A camera ball under an aircraft's tail hangs on a fork that swings up 30° when it touches the ground; this is the fork's port half. From the hinge pin's axis on the centre plane (x forward, y to port, z up, mm), the 3 mm pin is held in an ear from y 19.3 to 23, and a flat roof at z 6.6 must stop the fork at both ends of its swing. The roof ends at x −6.4. Under it the ball's leads, eleven cores of 0.6 mm, run aft over the pin, within 4 mm of the centre plane. The ball, radius 36 and cut flat at y 23.5, tilts about x −51, z −15. Its servo's horn, hub 6.2 and arm 6 long, points forward and 30° down, ends at y 22.5 and must be held still, with its screw reached from outside. A spring, 8.3 outside, lies round the pin against the ear, its 0.8 leg at radius 3.9, giving up to 57 N mm. The other half meets this one at y 0, with a screw at x −7, z −6. Launch pulls with 14 N; 100 a year.

The half has to hold a horn, a spring and a pin while looking like part of the ball, so it is printed in PA12, with no tool to pay for.

Its arm starts at y 23.9, which is 0.4 mm off the ball's flat side, and continues the 36 mm sphere as a shell 1.2 mm thick. Inside, a stepped trunnion, 14.4 then 7.6 mm across, carries the ball. The horn is potted in its inner end, so the servo turns itself and the ball about it. A 3.8 mm hole lets a driver reach the horn's screw.

The hub stops at y 19, 0.3 mm short of the ear. A well, 9.4 mm across, takes the spring and has a hole for its leg.

The hub's top has two faces 30° apart, both 6.6 mm from the pin. One lies against the roof when the fork is down, the other when it is up, so no separate stop is needed.

The way of the leads, from y 0 to 4, has its floor at z 2.6 over the pin. Carried straight aft, that floor would meet the roof 6.2 mm behind the pin with the fork up, 0.2 mm short of the roof's aft edge, and a landing would crush the leads. So from x −4.7 the way runs on as a groove, 2 mm below the rear face and parallel to it, and out through the top of the beam. With the fork up, 2 mm stay open under the roof, and the eleven cores need 1.2 mm in two layers. The other half needs the same groove, from y 0 to −4, and its designer is asked for it. A beam behind the ears joins the halves, and the screw cuts its thread in a 1.7 mm hole.

The part in CadQuery (millimetres):

```python
"""Port fork."""

import math
import cadquery as cq

WALL = 1.2
HORN_HUB = 6.2
ARM_L = 6
ARM_W = 2.6
ARM_TOP = 4
TAIL_SHELF_Z = -10.4
EAR_Y = (19.3, 23)
BALL_X = -351
BALL_Z = -32
BALL_R = 36
BALL_HALF = 23.5
LOOK_ANGLE = 60
ARM_X = -300
ARM_Z = -17
ARM_Y = 28
ARM_PIN = 3
ARM_LIFT = 30
TRUNNION_D = 7.6
TILT_SERVO_Y = 18.5
TRUNNION_Y, DRIVEN_D = 20.6, 14.4  # the port trunnion holds the tilt servo's horn
FORK_SCREW, BEAM_X, BEAM_Z, WELL_D, WELL_L = (-307, -23), (-15, -9.5), -6, 9.4, 6.6
TURRET_SPRING = {"wire": 0.8, "mean": 7.5}
LEG_BEND = 1.25
LEG_PLAY = 0.5


def polar(radius, angle):
    return (radius * math.cos(math.radians(angle)), radius * math.sin(math.radians(angle)))


def block(x0, x1, y0, y1, z0, z1):
    """A box between six faces."""
    return cq.Workplane("XY", origin=(x0, y0, z0)).box(x1 - x0, y1 - y0, z1 - z0, centered=False)


def across(y, x=0, z=0):
    """The plane square to the y axis, at y."""
    return cq.Workplane("XZ", origin=(x, y, z))


def rod(d, x, z, y0, y1):
    """A cylinder along the y axis, from y0 to y1."""
    return across(y1, x, z).circle(d / 2).extrude(y1 - y0)


def leg_radius(spring):
    return math.hypot(spring["mean"] / 2, LEG_BEND * spring["wire"])


def leg_hole(spring):
    return spring["wire"] + LEG_PLAY


def horn_pocket(plane, play=0.1):
    """The hub and arm of a short horn, about the servo's output."""
    depth = ARM_TOP + 0.1
    width = ARM_W + 2 * play
    reach = ARM_L - ARM_W / 2
    hub = cq.Workplane(plane).circle(HORN_HUB / 2 + play).extrude(depth)
    arm = cq.Workplane(plane).center(-reach / 2, 0).slot2D(reach + width, width).extrude(depth)
    return hub.union(arm)


BALL_AT = (BALL_X - ARM_X, BALL_Z - ARM_Z)  # x and z
HUB_Y = EAR_Y[0] - 0.3
FORK_SPLINE = cq.Plane(
    origin=(BALL_AT[0], TILT_SERVO_Y, BALL_AT[1]),
    xDir=(-math.sin(math.radians(LOOK_ANGLE)), 0, math.cos(math.radians(LOOK_ANGLE))),
    normal=(0, 1, 0),
)


def ball(radius):
    return across(0, *BALL_AT).sphere(radius)


def fork_half():
    """About its hinge pin. The hub's two top faces stop in turn against the flat roof over it."""
    roof, inner = TAIL_SHELF_Z - ARM_Z, BALL_HALF + 0.4
    top, back = polar(roof, 90 + ARM_LIFT), polar(8, 180 + ARM_LIFT)
    slope = (top[0] + back[0], top[1] + back[1])
    screw = (FORK_SCREW[0] - ARM_X, FORK_SCREW[1] - ARM_Z)
    bx, bz = BALL_AT
    size = BALL_R + 1

    half = ball(BALL_R).cut(block(bx - size, bx + size, -size, inner, bz - size, bz + size))
    arm = (
        across(ARM_Y)
        .polyline([slope, (-32, -2), (-28, -16), (BEAM_X[1], BEAM_Z)])
        .close()
        .extrude(ARM_Y - inner)
    )
    half = half.union(arm).cut(ball(BALL_R - WALL))

    # a beam behind the ears that hold the pin
    beam = (
        across(ARM_Y)
        .polyline([slope, (BEAM_X[0], 0), (BEAM_X[0], BEAM_Z), (BEAM_X[1], BEAM_Z)])
        .close()
        .extrude(ARM_Y)
    )
    hub = (
        across(HUB_Y)
        .polyline([(5, 0), (5, roof), (0, roof), top, slope, (BEAM_X[1] - 1, BEAM_Z), (0, -4)])
        .close()
        .extrude(HUB_Y)
        .union(across(HUB_Y).circle(roof - 0.05).extrude(HUB_Y))
        .union(across(HUB_Y).pushPoints([screw]).circle(3.4).extrude(HUB_Y))
    )
    half = half.union(beam).union(hub)
    half = half.union(rod(TRUNNION_D, bx, bz, TRUNNION_Y, BALL_R - WALL / 2))
    half = half.cut(rod(ARM_PIN + 0.2, 0, 0, 0, HUB_Y))
    half = half.cut(block(-12, 8, 0, 4, 2.6, 9))  # way of the lead
    # it runs on aft, 2 mm under the rear face, which would else crush the lead against the roof
    aft = across(4).transformed(rotate=(0, 0, ARM_LIFT)).center(-10, roof).rect(20, 4).extrude(4)
    return half.cut(aft), screw


half, (x, z) = fork_half()
floor = EAR_Y[0] - WELL_L
fork = (
    half
    .union(rod(DRIVEN_D, *BALL_AT, TRUNNION_Y, BALL_HALF + 1.5))
    .cut(horn_pocket(FORK_SPLINE))
    .cut(rod(3.8, *BALL_AT, 0, BALL_R))  # the horn's screw
    .cut(rod(WELL_D, 0, 0, floor, HUB_Y))
    .cut(rod(leg_hole(TURRET_SPRING), -leg_radius(TURRET_SPRING), 0, floor - 3.5, floor))
    .cut(rod(1.7, x, z, 0, 8))
)

result = fork
```
